In a toy-sized gearbox this gear turns the drive through a right angle at 3:1 and passes it on, running at 3,200 rpm on a fixed 2 mm steel pin with up to 8 N·mm at stall. Heights count along the pin from the case's outer face: an 8-tooth, module 0.5 pinion (shifted +0.5) lies radially at 8.75 mm, from 5.25 to 10.25 mm off the pin; a 30-tooth wheel (shifted -0.5), 11.25 mm away, spans 7.5 to 10.3 and must be driven at 2:1. The ABS case supports the gear on a ring of 4.2 to 5.2 mm radius at 4.7, another gear on the same pin begins at 11.2, and 100,000 pieces are needed a year in greased, indoor service.

Two rows of teeth in one piece keep the stages in step without a joint. Injection-moulded acetal suits it: it slides well on the steel pin and the ABS seat, and all teeth leave the mould in one direction.

The 3:1 stage needs 24 crown teeth. They lie between 5.9 and 7 mm radius, under the pinion, and end at height 7, so the 30-tooth wheel passes 0.5 mm above them.

The 2:1 stage needs 15 teeth. Their tips reach 4.5 mm radius, 0.75 mm short of the pinion's end. They run from 5.9 to 10.6 and cover the mating wheel's whole face.

The bore is 2.2 mm for free running. The flat back spreads the tooth thrust over the case's ring. On top, a collar 3.6 mm across and 0.5 high supports the next gear with 0.1 mm of float.

The model, in build123d:

```python
"""Crown gear."""

import math
from build123d import *

LEAD_IN = 0.3
UP = (Align.CENTER, Align.CENTER, Align.MIN)
SPLIT = 8.75  # height of the 8-tooth pinion's axis, which is also the motor's
PIN_D = 2
MODULE, PRESSURE, SHIFT, BACKLASH = 0.5, 20, 0.5, 0.1
PINION_TEETH, CROWN_TEETH, SMALL_TEETH, LARGE_TEETH, LAST_TEETH, OUTPUT_TEETH = 8, 24, 15, 30, 9, 36
TOOTH = {PINION_TEETH: (0.9, 1.25), LAST_TEETH: (0.9, 1.4), SMALL_TEETH: (1, 1.35), LARGE_TEETH: (1.2, 1.25), OUTPUT_TEETH: (1.2, 1.15)}
RUN = 0.2  # running clearance on a diameter
CROWN_Z = (4.7, 5.9, 10.6)  # underside, top of the wheel, top of its pinion
CROWN_R, CROWN_TOOTH_R, CROWN_TIP = 7.1, 5.9, 7
CROWN_COLLAR_D, CROWN_COLLAR_H = 3.6, 0.5  # carries the next gear on the pin, clear of that gear's gate


def polar(radius, angle):
    return radius * math.cos(angle), radius * math.sin(angle)


def involute(angle):
    return math.tan(angle) - angle


def half_tooth(teeth, shift, radius):
    """Half the angle that a tooth takes up at this radius. The wheels, shifted inward, carry the backlash."""
    pressure, pitch = math.radians(PRESSURE), MODULE * teeth / 2
    thickness = MODULE * (math.pi / 2 + 2 * shift * math.tan(pressure)) - (BACKLASH if shift < 0 else 0)
    return thickness / (2 * pitch) + involute(pressure) - involute(math.acos(min(pitch * math.cos(pressure) / radius, 1)))


def gear_outline(teeth, shift, first=0):
    """Involute teeth, the first one at that angle from +X."""
    pitch = MODULE * teeth / 2
    tip, root = pitch + MODULE * (shift + TOOTH[teeth][0]), pitch + MODULE * (shift - TOOTH[teeth][1])
    start = max(pitch * math.cos(math.radians(PRESSURE)), root)
    flank = [(r, half_tooth(teeth, shift, r)) for r in (start, 0.6 * start + 0.4 * tip, tip)]
    with BuildSketch() as tooth:
        with BuildLine():
            arcs = [ThreePointArc(*[polar(r, side * a) for r, a in flank]) for side in (-1, 1)]
            Line(arcs[0] @ 1, arcs[1] @ 1)
            Polyline(arcs[0] @ 0, *[polar(root - 0.2, side * flank[0][1]) for side in (-1, 1)], arcs[1] @ 0)
        make_face()
    with BuildSketch() as outline:
        Circle(root)
        with PolarLocations(0, teeth, start_angle=first):
            add(tooth.sketch)
    return outline.sketch


def crown_tooth(radius):
    """A crown tooth's section at this radius: the rack that the motor pinion would roll on there."""
    rolling = radius * PINION_TEETH / CROWN_TEETH
    pressure = math.acos(MODULE * PINION_TEETH / 2 * math.cos(math.radians(PRESSURE)) / rolling)
    half = rolling * (math.pi / PINION_TEETH - half_tooth(PINION_TEETH, SHIFT, rolling)) - BACKLASH / 2
    root, tip = [half + (SPLIT - rolling - z) * math.tan(pressure) for z in (CROWN_Z[1], CROWN_TIP)]
    with BuildSketch(Plane.YZ.offset(radius)) as section:
        Polygon((-root, CROWN_Z[1]), (root, CROWN_Z[1]), (tip, CROWN_TIP), (-tip, CROWN_TIP), align=None)
    return section.sketch


low, middle, top = CROWN_Z
with BuildPart() as tooth:
    loft([crown_tooth(CROWN_TOOTH_R), crown_tooth(CROWN_R - 0.1)], ruled=True)
with BuildPart() as gear:
    with Locations((0, 0, low)):
        Cylinder(CROWN_R, middle - low, align=UP)
    with PolarLocations(0, CROWN_TEETH, start_angle=180 / CROWN_TEETH):
        add(tooth.part)
    extrude(Plane.XY.offset(middle) * gear_outline(SMALL_TEETH, SHIFT, 180), top - middle)
    with Locations((0, 0, top)):
        Cylinder(CROWN_COLLAR_D / 2, CROWN_COLLAR_H, align=UP)
    with Locations(Location((0, 0, low), (180, 0, 0))):
        CounterSinkHole((PIN_D + RUN) / 2, (PIN_D + RUN) / 2 + LEAD_IN, counter_sink_angle=90)

result = gear.part
```
